This is the floor of a small racing quadcopter, 1,000 a year, on which four arms, eight M2 standoffs, the control boards and a video transmitter are mounted. Measured from the centre between the rotors, with y to the rear, the standoffs stand at (±12.25, -78), (±12.25, -49.5), (±12.25, 7) and (±9.25, 44.5); boards and transmitter each take M2 screws on 20 x 20 mm, centred at y = -20.4 and 25.5; and the arms' M2 bolts come from below at (±7.6, -42.3) and (±5, 1.5), and from above at (±23.4, -40.6) and (±22.1, -0.4), where they end in this part. Each arm lifts with up to 4 N at its rotor, at (±72, -47) or (±69.5, 47), and the aircraft lands on grass and concrete.

Everything mounts on one flat face, so a 2 mm plate of phenolic laminate, drilled and routed, does the job. It is light and doesn't conduct under the boards.

The outline follows the loads. It is 26 mm wide along the boards and spreads to 61 mm under the arms, so that they are backed well past their outer bolts. At the vent at y = -15, the two front rotors bend it with 8 N x 32 mm. Over (26 - 6.8) x 2²/6 mm³ that is 20 MPa, even with no help from above, against about 100 MPa for the laminate.

Screws from below pass through twenty 2.2 mm holes. The four bolts from above need a thread, which 2 mm of laminate can't hold, so their holes are 3.2 mm for steel press nuts. Six hexagonal openings, 6.8 mm across flats, save weight along the middle, where there are no screws.

CAD program (CadQuery, mm):

```python
"""Bottom plate."""

import math
import cadquery as cq


class Arm:
    def __init__(self, x, y, heading, root, bolt, inner_bolt):
        self.x, self.y, self.heading = x, y, heading
        self.root, self.bolt, self.inner_bolt = root, bolt, inner_bolt


PLATE = 2
M2_CLEAR = 2.2
NOSE_POST, FRONT_POST, MID_POST, TAIL_POST = (12.25, -78), (12.25, -49.5), (12.25, 7), (9.25, 44.5)
POSTS = [(side * x, y) for x, y in (NOSE_POST, FRONT_POST, MID_POST, TAIL_POST) for side in (1, -1)]
PRESS_NUT_HOLE = 3.2
FRONT = Arm(72, -47, -7.5, -42.5, -49, (7.6, -42.3))
REAR = Arm(69.5, 47, 45, -60.5, -67, (5, 1.5))
ROOT_HALF = 4.6
BAY_FRONT, BAY_REAR = -38.9, -1.9


def on_arm(arm, along, across=0):
    """A point of the left arm in the aircraft's plan."""
    c, s = math.cos(math.radians(arm.heading)), math.sin(math.radians(arm.heading))
    return arm.x + along * c - across * s, arm.y + along * s + across * c


OUTER_BOLTS = [(side * x, y) for x, y in (on_arm(arm, arm.bolt) for arm in (FRONT, REAR)) for side in (1, -1)]
INNER_BOLTS = [(side * x, y) for x, y in (FRONT.inner_bolt, REAR.inner_bolt) for side in (1, -1)]  # from below, so that an arm comes off with the body shut
BOTTOM_OUTLINE = [
    (5.5, -76, 5), (9.4, -80.9, 2), (15.6, -80.9, 3), (17.5, -74.5, 3), (12, -66, 6), (11.5, -55.5, 2), (15, -52.5, 2), (15.4, -47.6, 1.2),
    (*on_arm(FRONT, FRONT.root, -ROOT_HALF), 0.5), (*on_arm(FRONT, FRONT.root, ROOT_HALF), 0.5), (21, -35, 2), (13, -33.5, 2), (13, -16, 2),
    (*on_arm(REAR, REAR.root, -ROOT_HALF), 0.5), (*on_arm(REAR, REAR.root, ROOT_HALF), 0.5), (20.8, 4.8, 1.2), (15.2, 4.8, 1.2), (15.2, 9, 2),
    (13, 11.5, 2), (13, 47.7, 3), (6, 47.7, 2), (4, 45, 2),
]
HEX_FLATS, HEX_CORNER = 6.8, 0.8
BOTTOM_VENTS = [(0, y) for y in (-65, -55, -25, -15, 20.5, 30.5)]
STACK_Y, STACK_PATTERN = (BAY_FRONT + BAY_REAR) / 2, 20  # 20 x 20 stack, M2
STACK_HOLES = [(sx * STACK_PATTERN / 2, sy * STACK_PATTERN / 2) for sx in (1, -1) for sy in (1, -1)]
VIDEO_Y = 25.5


def rounded(corners):
    """A flat outline through corners (x, y, radius)."""
    points = [corner[:2] for corner in corners]
    outline = cq.Sketch().polygon(points + points[:1])
    for x, y, radius in corners:
        outline = outline.reset().vertices(cq.selectors.NearestToPointSelector((x, y, 0))).fillet(radius)
    return outline.reset()


def both_sides(half):
    return half + [(-x, y, r) for x, y, r in half[::-1]]


def hexagons(places):
    radius = HEX_FLATS / math.sqrt(3)
    angles = [math.radians(30 + 60 * i) for i in range(6)]
    points = [(radius * math.cos(a), radius * math.sin(a)) for a in angles]
    return cq.Sketch().push(places).polygon(points + points[:1]).reset().vertices().fillet(HEX_CORNER).reset()


result = (
    cq.Workplane("XY")
    .placeSketch(rounded(both_sides(BOTTOM_OUTLINE)))
    .extrude(PLATE)
    .faces(">Z")
    .workplane(origin=(0, 0, 0))
    .placeSketch(hexagons(BOTTOM_VENTS))
    .cutThruAll()
    .pushPoints(POSTS + INNER_BOLTS + [(x, centre + y) for centre in (STACK_Y, VIDEO_Y) for x, y in STACK_HOLES])
    .hole(M2_CLEAR)
    .pushPoints(OUTER_BOLTS)
    .hole(PRESS_NUT_HOLE)
)
```
